The moving winding of a linear motor needs a solid body that holds its coils between two magnet rows and passes their force to a bar above. Datum: x from the middle plane, y from mid-winding, z from the bar's underside.

- Magnets: faces at x ±4.95, z −4.2 to −58.2. Below them the slot is 33.4 wide, with its floor at z −76.5. Rail error is 0.5 each way.
- Enclosed: 18 coils at 20 pitch, 6 thick; end turns reach x ±7, z 10.8 and −73.2, leaning to alternate sides. Two 0.8 skins cover the coils from z −3.2 to −59.2. A board 20.4 wide lies at z 12.8 to 14.4. Six pins emerge at x −11.8. A thermistor has three beads between the coil sides, at x 0, y −20, 0 and 20, z −36; its loom runs along x 9.3, z 5.1, and its two leads emerge at x 11.8, y 155.3 and 157.9.
- Bar: slot 24 wide, 16.4 high, ending at y 191.2 with 3.2 corners; above it an air gallery 15 wide, y −177 to 191.2.
- Cooling: gallery air must reach both magnet gaps, and every coil on at least one side.
- Sensor board: 32 long, 1 thick, inner edge at x 7.8, z 1.6, centred on y 167.
- Force: 2,195 N along y. Winding: 120 °C.

Resin cast round the finished winding fills every space between the coils and insulates them, so the body is bakelite cured in a two-part mould. The mould parts on the middle plane, and the foot and ends have 1° of draft.

The section is an I. Its neck is 7.6 mm thick, flush with the skins, and clears each magnet row by 1.15 mm. The end turns spread over 14 mm, and the foot, 19.6 mm wide, covers them with 2.8 mm of resin on each side. It reaches z −75, which covers the coils and leaves 1.5 mm over the slot's floor.

The 23.6 mm head leaves 0.2 mm of glue on each flank. A slide forms its flat top, which seats on the slot's roof, and a 14.8 mm spigot that centres it in the gallery.

The slide's core pins leave 18 nozzles. Each passes opposite its own coil's lean, through the 2.5 mm between the neighbouring end turns. It narrows from 2 to 1 mm and opens just over the magnet gap. A groove in the head holds the sensor board's edge.

The part in CadQuery (millimetres):

```python
"""Blade."""

import math
import cadquery as cq

POLE_PITCH = 30
LEAD_IN = 0.3
FORCER_L = 382
RELIEF_L = 10
BLADE_END = FORCER_L / 2
BAR_END = BLADE_END + RELIEF_L
SLOT_W = 24
SLOT_H = 16.4
POCKET_R = 3.2
GALLERY_W = 15
GALLERY_FROM = -177
GALLERY_R = 5.2
HALL_Y = BAR_END - 34
BLADE_T, NECK_DROP, ACTIVE_H = 7.6, 3.2, 56
BLADE_DEPTH = 75
TOE_W, SHOULDER_H, BOND_LINE, DRAFT = 19.6, 3.2, 0.2, 1
HEAD_W, HEAD_CORNER, HEAD_EDGE = SLOT_W - 2 * BOND_LINE, POCKET_R - BOND_LINE, 0.4  # the head follows the slot round the cable end, where its glue line seals the gallery
COIL_Z = -NECK_DROP - ACTIVE_H / 2
SKIN_T, SKIN_L = 0.8, FORCER_L - 4
SPIGOT_H, SPIGOT_PLAY, SPIGOT_TO = 1.5, 0.1, 184  # it stands on the head's flat top, centres the blade in the gallery and keeps the glue from the nozzles
SPIGOT_FLOAT = 1.1  # room at the gallery's far end for the error of the blade's length
NOZZLE_D, NOZZLE_FEED_D, NOZZLE_CONE, NOZZLE_X = 1, 2, (4, 6), 4.5  # one over each coil, blowing down the gap beside the blade; together they pass 2.6 l/s at 1.4 bar
COILS, COIL_PITCH, COIL_SIDE, COIL_T = 18, 2 * POLE_PITCH / 3, 7.5, BLADE_T - 2 * SKIN_T
COIL_H, STRAIGHT_H, FORMER_R, CRANK, CRANK_INSIDE_R = 84, 56.8, 1.5, 4, 1
CRANK_R = CRANK_INSIDE_R + COIL_T / 2
CRANK_ANGLE = math.acos(1 - CRANK / (2 * CRANK_R))
WIRE, TAIL_SPAN, TAIL_TOP = (0.9, 0.85), 12, 14.7
LINK_L = 362
LINK_W = 20.4
LINK_T = 1.6
LINK_Z = 12.8
NOZZLE_PASS = 5.6
PIN_D = 1.4
PIN_R = 2.5
PIN_X = -8.7
PIN_Z = 4.5
PIN_TIP = -16.8
PIN_FIRST, PIN_PITCH, PINS = 115, 10, 6
PTC_BEADS, PTC_BEAD_W, PTC_BEAD_L, PTC_BEAD_Z = 3, COIL_PITCH / 2 - COIL_SIDE, 6, -36
PTC_PAIR_D, PTC_PAIR_Z, PTC_PAIR_R = 1.2, 0.6, 3.6
PTC_LOOM_D, PTC_LOOM_X, PTC_LOOM_Z, PTC_LEAD_D, PTC_LEAD_TIP = 1.4, 9.3, 5.1, 0.6, 12.9
HALL_L = 32
HALL_T = 1
HALL_EDGE_X, HALL_Z, HALL_PLAY = 7.8, 1.6, 0.1
PAD_PITCH = 2.54
CORE_PAD_FIRST = -14.2


def row(count, pitch):
    """Evenly spaced places, centred on zero."""
    return [(k - (count - 1) / 2) * pitch for k in range(count)]


COIL_YS = row(COILS, COIL_PITCH)
NOZZLES = [(-NOZZLE_X * (-1) ** k, y) for k, y in enumerate(COIL_YS)]
PIN_YS = [PIN_FIRST + k * PIN_PITCH for k in range(PINS)]
PTC_YS = row(PTC_BEADS, COIL_PITCH)
PTC_LEAD_YS = [HALL_Y + CORE_PAD_FIRST + k * PAD_PITCH for k in (1, 2)]
HALL_BACK_Z = HALL_Z + HALL_T


def make_coil():
    """Its straight sides lie about x = 0. Two bends of full section crank each end turn toward +x, to pass those of its neighbours."""
    window = (
        cq.Workplane()
        .box(HEAD_W, POLE_PITCH - COIL_SIDE, COIL_H - 2 * COIL_SIDE)
        .edges("|X")
        .fillet(FORMER_R)
    )
    half_t = COIL_T / 2
    across, along = 1 - math.cos(CRANK_ANGLE), math.sin(CRANK_ANGLE)
    outer, inner = CRANK_R + half_t, CRANK_R - half_t
    side = (
        cq.Workplane("XZ")
        .moveTo(-half_t, 0)
        .lineTo(-half_t, STRAIGHT_H / 2)
        .tangentArcPoint((outer * across, outer * along))
        .tangentArcPoint((inner * across, inner * along))
        .lineTo(CRANK - half_t, COIL_H)
        .lineTo(CRANK + half_t, COIL_H)
        .lineTo(CRANK + half_t, STRAIGHT_H / 2 + 2 * CRANK_R * along)
        .tangentArcPoint((-outer * across, -outer * along))
        .tangentArcPoint((-inner * across, -inner * along))
        .lineTo(half_t, 0)
        .close()
        .extrude(POLE_PITCH, both=True)
        .mirror("XY", union=True)
    )
    tails = (
        cq.Workplane("XY", origin=(CRANK, 0, COIL_H / 2))
        .pushPoints([(0, y) for y in row(2, TAIL_SPAN)])
        .rect(*WIRE)
        .extrude(TAIL_TOP - COIL_Z - COIL_H / 2)
    )
    return (
        cq.Workplane()
        .box(HEAD_W, POLE_PITCH + COIL_SIDE, COIL_H)
        .edges("|X")
        .fillet(FORMER_R + COIL_SIDE)
        .cut(window)
        .intersect(side)
        .union(tails)
    )


def make_glass_skin():
    return cq.Workplane().box(SKIN_T, SKIN_L, ACTIVE_H)


def link_laminate():
    return (
        cq.Workplane("XY", origin=(0, 0, LINK_Z))
        .rect(LINK_W, LINK_L)
        .pushPoints(NOZZLES)
        .circle(NOZZLE_PASS / 2)
        .extrude(LINK_T)
    )


def make_terminal_pin():
    path = (
        cq.Workplane("XZ")
        .moveTo(0, TAIL_TOP - PIN_Z)
        .lineTo(0, PIN_R)
        .tangentArcPoint((-PIN_R, -PIN_R))
        .lineTo(PIN_TIP - PIN_X, 0)
        .wire()
    )
    return cq.Workplane("XY", origin=(0, 0, TAIL_TOP - PIN_Z)).circle(PIN_D / 2).sweep(path)


def make_thermistor():
    """In the bar's coordinates: three beads in series. The pair of each rises between the coil sides, passes under an end turn and joins the loom."""
    ptc = (
        cq.Workplane("XZ", origin=(PTC_LOOM_X, PTC_YS[0] - PTC_LOOM_D, PTC_LOOM_Z))
        .circle(PTC_LOOM_D / 2)
        .extrude(-(PTC_LEAD_YS[-1] - PTC_YS[0] + 2 * PTC_LOOM_D))
    )
    leads = (
        cq.Workplane("YZ", origin=(PTC_LOOM_X, 0, PTC_LOOM_Z))
        .pushPoints([(y, 0) for y in PTC_LEAD_YS])
        .circle(PTC_LEAD_D / 2)
        .extrude(PTC_LEAD_TIP - PTC_LOOM_X)
    )
    ptc = ptc.union(leads)
    for y in PTC_YS:
        path = (
            cq.Workplane("XZ", origin=(0, y, 0))
            .moveTo(0, PTC_BEAD_Z)
            .lineTo(0, PTC_PAIR_Z - PTC_PAIR_R)
            .tangentArcPoint((PTC_PAIR_R, PTC_PAIR_R))
            .lineTo(PTC_LOOM_X - PTC_PAIR_R, PTC_PAIR_Z)
            .tangentArcPoint((PTC_PAIR_R, PTC_PAIR_R))
            .lineTo(PTC_LOOM_X, PTC_LOOM_Z)
            .wire()
        )
        pair = cq.Workplane("XY", origin=(0, y, PTC_BEAD_Z)).circle(PTC_PAIR_D / 2).sweep(path)
        bead = cq.Workplane("XY", origin=(0, y, PTC_BEAD_Z)).box(PTC_BEAD_W, PTC_BEAD_W, PTC_BEAD_L)
        ptc = ptc.union(pair).union(bead)
    return ptc


def hall_seat():
    """The room in the blade's head for the Hall board: a groove for its edge, and a step for its latches."""
    floor, roof = HALL_Z - HALL_PLAY, HALL_BACK_Z + HALL_PLAY
    return (
        cq.Workplane("XZ", origin=(0, HALL_Y, 0))
        .polyline([(TOE_W / 2, 0), (SLOT_W / 2, 0), (SLOT_W / 2, roof), (HALL_EDGE_X, roof), (HALL_EDGE_X, floor), (TOE_W / 2, floor)])
        .close()
        .extrude(HALL_L / 2 + HALL_PLAY, both=True)
    )


def blade_outside():
    """The I-section, drafted from its middle plane, with a flat top that seats on the roof of the bar's slot."""
    slope, neck, toe, head = math.tan(math.radians(DRAFT)), BLADE_T / 2, TOE_W / 2, HEAD_W / 2
    low = -NECK_DROP - ACTIVE_H
    half = [(head - HEAD_EDGE, SLOT_H), (head, SLOT_H - HEAD_EDGE), (head, 0), (toe, 0), (neck, -NECK_DROP), (neck, low), (toe, low - SHOULDER_H), (toe, -BLADE_DEPTH + toe * slope)]
    plan = (
        cq.Workplane()
        .moveTo(0, -BLADE_END)
        .lineTo(head, -BLADE_END + head * slope)
        .lineTo(head, BLADE_END - HEAD_CORNER)
        .radiusArc((toe, BLADE_END - toe * slope), -HEAD_CORNER)
        .lineTo(0, BLADE_END)
        .lineTo(-toe, BLADE_END - toe * slope)
        .radiusArc((-head, BLADE_END - HEAD_CORNER), -HEAD_CORNER)
        .lineTo(-head, -BLADE_END + head * slope)
        .close()
        .extrude(BLADE_DEPTH, both=True)
    )
    spigot_from = GALLERY_FROM + SPIGOT_FLOAT
    spigot = (
        cq.Workplane("XY", origin=(0, (spigot_from + SPIGOT_TO) / 2, SLOT_H))
        .rect(GALLERY_W - 2 * SPIGOT_PLAY, SPIGOT_TO - spigot_from)
        .extrude(SPIGOT_H)
        .edges("|Z")
        .fillet(GALLERY_R - SPIGOT_PLAY)
        .faces(">Z")
        .edges()
        .chamfer(LEAD_IN)
    )
    return (
        cq.Workplane("XZ")
        .polyline([(0, -BLADE_DEPTH), *reversed(half), *[(-x, z) for x, z in half]])
        .close()
        .extrude(BLADE_END, both=True)
        .intersect(plan)
        .union(spigot)
        .cut(hall_seat())
    )


def nozzles():
    """The rooms of the core pins, which pass between the end turns and come out of the haunches just over the air gaps."""
    (low, high), top = NOZZLE_CONE, SLOT_H + SPIGOT_H
    room = (
        cq.Workplane("XZ")
        .polyline([(0, -NECK_DROP), (NOZZLE_D / 2, -NECK_DROP), (NOZZLE_D / 2, low), (NOZZLE_FEED_D / 2, high), (NOZZLE_FEED_D / 2, top), (0, top)])
        .close()
        .revolve(360, (0, 0, 0), (0, 1, 0))
    )
    return cq.Workplane().newObject([room.translate((x, y, 0)).val() for x, y in NOZZLES])


def potted():
    """All that stands in the mould; solder has filled the link board's plated holes."""
    coil, skin, pin = make_coil(), make_glass_skin(), make_terminal_pin()
    parts = [
        *(coil.rotate((0, 0, 0), (0, 0, 1), 180 * (k % 2)).translate((0, y, COIL_Z)) for k, y in enumerate(COIL_YS)),
        *(skin.translate((way * (COIL_T + SKIN_T) / 2, 0, COIL_Z)) for way in (1, -1)),
        link_laminate(),
        *(pin.translate((PIN_X, y, PIN_Z)) for y in PIN_YS),
        make_thermistor(),
    ]
    return cq.Workplane().newObject([part.val() for part in parts])


result = blade_outside().cut(nozzles()).cut(potted())
```
